Pleated polyester cloth needs a frame that an owner can pull from a pool cleaner's filter chamber and hose down. The chamber guides it between rails 212.8 mm apart, in a gap 13.3 mm deep, from a floor up to a door 93.6 mm above. On the clean side the chamber's wall is open between jambs 198 mm apart, and at the top a cross bar, 2.7 mm behind the frame's clean face, must be met closely so that no dirt passes over. The pump pulls through the cloth at up to 3 kPa, about 59 N over the whole face, toward the clean side. Every cleaner has two, so 60,000 are made a year.

The cloth can't carry 59 N by itself, so the frame is a shallow tray with a grid on the clean side, against which the water presses the pleats. Twelve windows of 30 by 36 mm leave bars 3 mm wide and about 65% of the face open. Each of the five upright bars takes about 8.8 N over 88.5 mm. If it were only 2.5 mm deep, with ends that can turn, it would be stressed to about 31 MPa, too much for ABS under a lasting pull, and bow by 9 mm. The upright bars are therefore 5 mm deep, with the added 2.5 mm on the clean side; that brings them to about 8 MPa and 1.2 mm. They pass the cross bar by 0.2 mm as the frame slides in, but beside it the pull bows them by about 0.3 mm, so that they would rest on it and lever the head away. There they are cut back to 4 mm deep, which leaves 1.2 mm of room.

Outside it measures 212 by 93.5 by 13 mm, which slides in the rails with little play. Walls and the rest of the grid are 2.5 mm thick. A lip along the head stands out 2.6 mm between the jambs, to within 0.1 mm of the cross bar. The pump's pull bends the head toward the bar, so at most that 0.1 mm stays open between lip and bar, beside the jambs. The lip is only 197.6 mm long, though, so at each end a slit of at least 0.2 mm stays open between lip and jamb, and fine grit can pass over the head there. Each end of the lip must therefore get a glued pad of soft foam, about 1.5 mm thick, that is squeezed against the jamb; the model still lacks these pads.

ABS suits injection moulding, and the cloth can be bonded to it. The tray opens to one side, so a plain two-part mould makes it and the windows need no slides. The windows' sides have 1 degree of draft and widen into the tray, because straight ones would drag on the mould. Rounded outer edges clear the radii in the chamber's corners.

The part in CadQuery (millimetres):

```python
"""Cartridge frame. Its clean face lies on z = 0, from which the upright bars and the lip stand out, and the tray opens toward +z; y rises from the chamber's floor, and x runs across from the middle."""

import math
import cadquery as cq

THIN = 2.5
DRAFT = 0.6
CARTRIDGE_W = 212
CARTRIDGE_H = 93.5
CARTRIDGE_T = 13
CARTRIDGE_LIP = 2.6
JAMB_Y = CARTRIDGE_W / 2 - 7


def drafted(width, height, z0, z1, radius=0, draft=DRAFT):
    """A block centred on the z axis that narrows from z0 toward z1; radius is that of its corners at z0."""
    inset = abs(z1 - z0) * math.tan(math.radians(draft))
    start = cq.Sketch().rect(width, height)
    end = cq.Sketch().rect(width - 2 * inset, height - 2 * inset)
    if radius:
        start = start.vertices().fillet(radius).reset()
        end = end.vertices().fillet(radius - inset).reset()
    return (
        cq.Workplane("XY")
        .placeSketch(
            start.moved(cq.Location(cq.Vector(0, 0, z0))),
            end.moved(cq.Location(cq.Vector(0, 0, z1))),
        )
        .loft(ruled=True)
    )


body = (
    drafted(CARTRIDGE_W, CARTRIDGE_H, CARTRIDGE_T, 0, 3)
    .faces("<Z").edges().fillet(1.5)  # clears the radii of the chamber's corners
    .translate((0, CARTRIDGE_H / 2, 0))
)

cartridge_hollow = (
    drafted(CARTRIDGE_W - 2 * THIN, CARTRIDGE_H - 2 * THIN, CARTRIDGE_T, THIN, 1.5)
    .faces("<Z").edges().fillet(THIN / 2)
    .translate((0, CARTRIDGE_H / 2, 0))
)

# lip that reaches toward the cross bar
lip = drafted(2 * (JAMB_Y - 0.2), THIN - 0.18, 2, -CARTRIDGE_LIP).translate(
    (0, CARTRIDGE_H - (THIN + 0.18) / 2, 0)
)

# the upright bars are twice as deep as the rest of the grid
bar = drafted(3, CARTRIDGE_H - 2 - THIN, 1, -THIN).val()
bars = (
    cq.Workplane("XY", origin=(0, (CARTRIDGE_H - 2 + THIN) / 2, 0))
    .rarray(33, 1, 5, 1)
    .eachpoint(lambda loc: bar.moved(loc), True)
)

# lets them bow without resting on the cross bar
relief = drafted(140, 12.5 - THIN, -3, -1.5, draft=45).translate(
    (0, CARTRIDGE_H - (12.5 + THIN) / 2, 0)
)

# windows, which widen into the tray
window = drafted(30, 36, THIN, 0, 2, draft=1).val()
windows = (
    cq.Workplane("XY", origin=(0, CARTRIDGE_H / 2, 0))
    .rarray(33, 39, 6, 2)
    .eachpoint(lambda loc: window.moved(loc), True)
)

frame = body.union(lip).union(bars).cut(relief).cut(cartridge_hollow).cut(windows)

result = frame
```
